Design the drive axle of a 100 kg indoor vehicle; two per vehicle, four a year. Stations are in mm outward from the gearbox's inner face.

- 6002 bearing, 3 to 12; 6204 bearing, 83 to 97.
- Sliding gear, 36 long, bore 20 with a 6 mm keyway: 23 to 59 in drive, moving 13.5 outward to disengage. It must not pass 23 inward.
- Its return spring, 31.2 inside and 36 outside, pushes against the axle at 78.
- Seal sleeve, bore 20, 97 to 108.5; then a washer, bore 17, to 110.
- Wheel, bore 17, 110 to 158, with a 5 mm keyway in its first 38 mm; then a 2.5 mm washer and an M12 lock nut 14.4 high.

The nut must clamp wheel, washer, sleeve and the 6204's inner ring together. The case leaves 50 mm diameter between 69 and 83.

Worst loads: 720 N at station 152, with 48 N m of torque. The gear end runs in grease.

Everything is stacked from one collar. Its 26 mm shoulder at 83 takes the 6204, and the nut pulls wheel, washer and sleeve against it. The 17 mm seat begins at 108, half a millimetre short of the washer, so the clamp force goes through the sleeve and not into the axle's own step.

The other side of the collar is 37 mm across for the spring, with a 30.5 mm pilot that centres it. The gear slides on 19.96 mm, and a circlip groove ends its travel at 23. The 6 x 28 keyway lies wholly under the gear in drive.

At the 17 mm step, bending is 720 x 44 / 482 = 66 MPa and torsion 48,000 / 965 = 50 MPa, before the notch effects of the step's inner corner and, from 113 on, of the keyway. Left sharp, with the 0.1 mm or so of a pointed tool, that corner would raise the bending to about 3 x 66 = 200 MPa, so it has a radius of 0.4 mm, which ends at 108.4, short of the washer. The collar's inner corners at 74 and 83, with bending of up to 720 x 62 / 785 = 57 MPa, have the same radius; the sliding gear stops short of the one, and the 6204's rounded bore edge clears the other. Even so, bending at the 17 mm step peaks at about 2.2 x 66 = 145 MPa. 42CrMo4 leaves room for that and for shocks. It also takes induction hardening where the gear slides. The axle is turned between centres, keywayed, hardened, and ground on its journals.

CAD program (FreeCAD, mm):

```python
"""Axle."""

import FreeCAD as App
import Part
from FreeCAD import Vector

BEARINGS = {608: (8, 22, 7), 6001: (12, 28, 8), 6002: (15, 32, 9), 6201: (12, 32, 10), 6204: (20, 47, 14)}
KEYWAYS = {3: (1.8, 1.4), 5: (3, 2.3), 6: (3.5, 2.8)}
CIRCLIPS = {10: (9.6, 1, 3.3, 1.8), 15: (14.3, 1, 3.6, 2.2), 20: (19, 1.2, 4, 2.6)}  # DIN 471: groove, thickness, lug, width
TIGHT = 0.01
HUB_L = 38
HUB_BORE = 17
HUB_KEY = (5, 32)
HUB_WASHER = (24, 1.5)
BOSS_T = 10
LID_FLOOR = 12
WHEEL_AT = 110
GEAR_AT = 23
GEAR_HUB = (37, 22)
GEAR_KEY = (6, 28)
GEAR_NOSE = (30.5, 36)  # the sliding gear's nose inside the spring: its diameter, which the axle's pilot shares, and the gear's whole length
SLIDE_D = 19.96
HUB_SEAT = HUB_BORE - 0.02
SPRING_SEAT = 78
AXLE_BEARING_AT = 83


def chamfered(profile):
    """Points (radius, z) of a turned profile whose corners are (diameter, z) or (diameter, z, chamfer)."""
    corners, points = [Vector(c[0] / 2, c[1], 0) for c in profile], []
    for k, (corner, given) in enumerate(zip(corners, profile)):
        neighbours = corners[k - 1], corners[(k + 1) % len(corners)]
        points += [corner + (n - corner).normalize() * given[2] for n in neighbours] if len(given) > 2 else [corner]
    return [(round(p.x, 4), round(p.y, 4)) for p in points]


def turned_section(profile):
    points = [Vector(r, 0, z) for r, z in chamfered(profile)]
    return Part.Face(Part.makePolygon(points + points[:1]))


def shaft_keyway(d, key, middle):
    """A closed keyway on the +x side of a shaft along z."""
    return slot_section(key[1], key[0], d / 2 - KEYWAYS[key[0]][0], middle).extrude(Vector(d, 0, 0))


def slot_section(length, width, x, middle):
    r, h = width / 2, (length - width) / 2
    a, b = Vector(x, -r, middle - h), Vector(x, r, middle - h)
    c, d = Vector(x, r, middle + h), Vector(x, -r, middle + h)
    edges = [
        Part.LineSegment(b, c),
        Part.Arc(c, Vector(x, 0, middle + length / 2), d),
        Part.LineSegment(d, a),
        Part.Arc(a, Vector(x, 0, middle - length / 2), b),
    ]
    return Part.Face(Part.Wire([e.toShape() for e in edges]))


def circlip_groove(d, size, start):
    """Corners of a DIN 471 groove that begins at start."""
    groove, thick = CIRCLIPS[size][:2]
    return [(d, start), (groove, start), (groove, start + thick + 0.1), (d, start + thick + 0.1)]


SLEEVE_AT, SLEEVE_END, SLEEVE_SEAT = AXLE_BEARING_AT + BEARINGS[6204][2], WHEEL_AT - HUB_WASHER[1], 19.98
AXLE_SHOULDER = SLEEVE_END - 0.5
AXLE_THREAD = (WHEEL_AT + HUB_L + BOSS_T - 3, WHEEL_AT + HUB_L + BOSS_T + 19)
AXLE_GROOVE = circlip_groove(SLIDE_D, 20, GEAR_AT - 1.3)
AXLE_INBOARD = [(0, 3), (15 + TIGHT, 3, 0.5), (15 + TIGHT, LID_FLOOR), (SLIDE_D, LID_FLOOR, 0.5), *AXLE_GROOVE, (SLIDE_D, SPRING_SEAT - 4), (GEAR_NOSE[0], SPRING_SEAT - 4, 0.8), (GEAR_NOSE[0], SPRING_SEAT), (GEAR_HUB[0], SPRING_SEAT, 0.3)]
AXLE_OUTBOARD = [(GEAR_HUB[0], SPRING_SEAT + 3, 0.3), (26, SPRING_SEAT + 3), (26, AXLE_BEARING_AT, 0.3), (20 + TIGHT, AXLE_BEARING_AT), (20 + TIGHT, SLEEVE_AT - 0.5), (SLEEVE_SEAT, SLEEVE_AT - 0.5), (SLEEVE_SEAT, AXLE_SHOULDER, 0.3), (HUB_SEAT, AXLE_SHOULDER), (HUB_SEAT, AXLE_THREAD[0], 0.5), (12, AXLE_THREAD[0]), (12, AXLE_THREAD[1], 1.2), (0, AXLE_THREAD[1])]
GEAR_KEY_AT, HUB_KEY_AT = GEAR_AT + 1.5 + GEAR_KEY[1] / 2, WHEEL_AT + HUB_L / 2
ROOT_R, ROOTS = 0.4, [(SLIDE_D, SPRING_SEAT - 4), (20 + TIGHT, AXLE_BEARING_AT), (HUB_SEAT, AXLE_SHOULDER)]  # the inner corners that bending loads most: diameter, z

axle = turned_section(AXLE_INBOARD + AXLE_OUTBOARD).revolve(Vector(0, 0, 0), Vector(0, 0, 1), 360)
roots = [
    e for e in axle.Edges
    if isinstance(e.Curve, Part.Circle)
    and any(abs(e.Curve.Radius - d / 2) < 0.001 and abs(e.Curve.Center.z - z) < 0.001 for d, z in ROOTS)
]
axle = axle.makeFillet(ROOT_R, roots)
axle = axle.cut(shaft_keyway(20, GEAR_KEY, GEAR_KEY_AT))
axle = axle.cut(shaft_keyway(HUB_BORE, HUB_KEY, HUB_KEY_AT))

result = axle
Part.show(result)
```
